- One of two upright walls of a long hollow arm that holds cameras and satellite aerials above a field robot.
- Measured from the middle of the top face of the 80 mm wide steel tube that it stands on, x forward.
- Bottom strip of the arm: level at z = 0 from x = -36 to 1,068; at the rear it climbs at 60 degrees to z = 205, then runs level to x = -256.
- Top strip: its upper face lies 60 mm from the bottom strip's lower face everywhere, and it ends at x = 1,110 and x = -298. Both strips are steel.
- Small sensors fix to the wall with two M4 screws at each end: x = 1,078, z = 48 and 36; x = -270, z = 253 and 241.
- A camera and an aerial, 0.43 kg together, sit about 990 mm ahead of the tube.
- Outdoors. 20 a year.

This wall gives the arm its depth, so I cut it in one piece, 1,408 mm long, with the rear slope in the outline. It stays flat: the laser cuts the cranked shape as easily as a straight one, and no joint falls at the bend, where the arm is stressed.

S235, 2 mm thick, welds to the strips and the tube. Two such walls, 60 mm deep, have 2 × 2 × 60³ / 12 = 72,000 mm⁴. Even without the strips they sag only 0.09 mm under the 4.2 N of camera and aerial, so thicker plate would only add weight at the end of a long lever.

The bottom strip is 42 mm shorter than the top one at each end, so the ends slope back between them, with a 24 mm radius. Four 5.4 mm holes take clinch nuts for the sensor screws. One shape serves both sides, because the nuts can be pressed in from either face.

The model, in OpenSCAD:

```openscad
/* Arm side. x = 0 lies 772 mm ahead of the middle of the tube that it stands on,
   z = 0 on the tube's top face, and y = 0 in the middle of the sheet. */

$fn = 96;

CLINCH_HOLE = 5.4;  // M4
EDGE_BREAK = 0.3;  // on pieces too large to tumble, tube mouths and free edges are brushed to this chamfer before the coat
SHEET = 2;
TUBE_H = 100;
TOP_Z = 1025;
ARM_H = 60;
ARM_SLOPE = 60;
ARM_Z = TOP_Z + TUBE_H / 2;  // undersides
ARM_HEAD_Z = 1280;
ARM_BACK = -1070;
ARM_KNEE = -808;
ARM_FRONT = 338;
ARM_NOSE = 42;
ARM_NECK = ARM_KNEE - (ARM_HEAD_Z - ARM_Z) / tan(ARM_SLOPE);
ARM_SKEW = ARM_H * tan(ARM_SLOPE / 2);

ARM_LOWER = [
    [ARM_BACK + ARM_NOSE, ARM_HEAD_Z - ARM_Z],
    [ARM_NECK, ARM_HEAD_Z - ARM_Z],
    [ARM_KNEE, 0],
    [ARM_FRONT - ARM_NOSE, 0]
];
ARM_UPPER = [
    [ARM_BACK, ARM_HEAD_Z - ARM_Z + ARM_H],
    [ARM_NECK + ARM_SKEW, ARM_HEAD_Z - ARM_Z + ARM_H],
    [ARM_KNEE + ARM_SKEW, ARM_H],
    [ARM_FRONT, ARM_H]
];
NOSE_SCREWS = [  // for a sensor at each end
    for (end = [[ARM_UPPER[0], 28], [ARM_UPPER[3], -32]], drop = [12, 24])
        end[0] + [end[1], -drop]
];

// Clockwise; a third number rounds that corner.
CORNERS = [
    ARM_UPPER[0],
    concat(ARM_UPPER[1], 4),
    concat(ARM_UPPER[2], 2),
    ARM_UPPER[3],
    [ARM_FRONT, ARM_H - 36, 24],
    ARM_LOWER[3],
    concat(ARM_LOWER[2], 4),
    concat(ARM_LOWER[1], 2),
    ARM_LOWER[0],
    [ARM_BACK, ARM_UPPER[0][1] - 36, 24]
];

function xy(c) = [c[0], c[1]];
function unit(v) = v / norm(v);
function inward(way) = [way[1], -way[0]];

// The points of one corner p between a and b, with both its sides moved inward by inset.
function corner_points(a, p, b, inset) =
    let (
        u = unit(xy(p) - xy(a)),
        v = unit(xy(b) - xy(p)),
        miter = (inward(u) + inward(v)) / (1 + u * v)
    )
    len(p) < 3 ? [xy(p) + inset * miter] :
    let (
        turn = atan2(u[0] * v[1] - u[1] * v[0], u * v),
        r = -sign(turn) * p[2],  // negative in an inner corner
        centre = xy(p) + r * miter,
        start = atan2(inward(u)[1], inward(u)[0]),
        steps = ceil($fn * abs(turn) / 360)
    )
    [for (k = [0 : steps])
        let (angle = start + turn * k / steps)
        centre - (r - inset) * [cos(angle), sin(angle)]];

function outline(corners, inset = 0) =
    let (n = len(corners))
    [for (i = [0 : n - 1])
        each corner_points(corners[(i + n - 1) % n], corners[i], corners[(i + 1) % n], inset)];

// A sheet in the XY plane, centred on z = 0, with both sides of its rim chamfered.
module sheet(corners, thickness, edge) {
    layers = [
        [-thickness / 2, edge],
        [-thickness / 2 + edge, 0],
        [thickness / 2 - edge, 0],
        [thickness / 2, edge]
    ];
    n = len(outline(corners));
    polyhedron(
        points = [for (layer = layers) for (p = outline(corners, layer[1])) [p[0], p[1], layer[0]]],
        faces = concat(
            [[for (i = [n - 1 : -1 : 0]) i]],
            [for (k = [0 : 2], i = [0 : n - 1])
                let (j = (i + 1) % n)
                each [
                    [(k + 1) * n + j, (k + 1) * n + i, k * n + i],
                    [(k + 1) * n + j, k * n + i, k * n + j]
                ]],
            [[for (i = [0 : n - 1]) 3 * n + i]]
        ),
        convexity = 6
    );
}

module arm_side() {
    rotate([90, 0, 0])
        difference() {
            sheet(CORNERS, SHEET, EDGE_BREAK);
            for (p = NOSE_SCREWS)
                translate([p[0], p[1], -SHEET])
                    cylinder(d = CLINCH_HOLE, h = 2 * SHEET);
        }
}

arm_side();
```
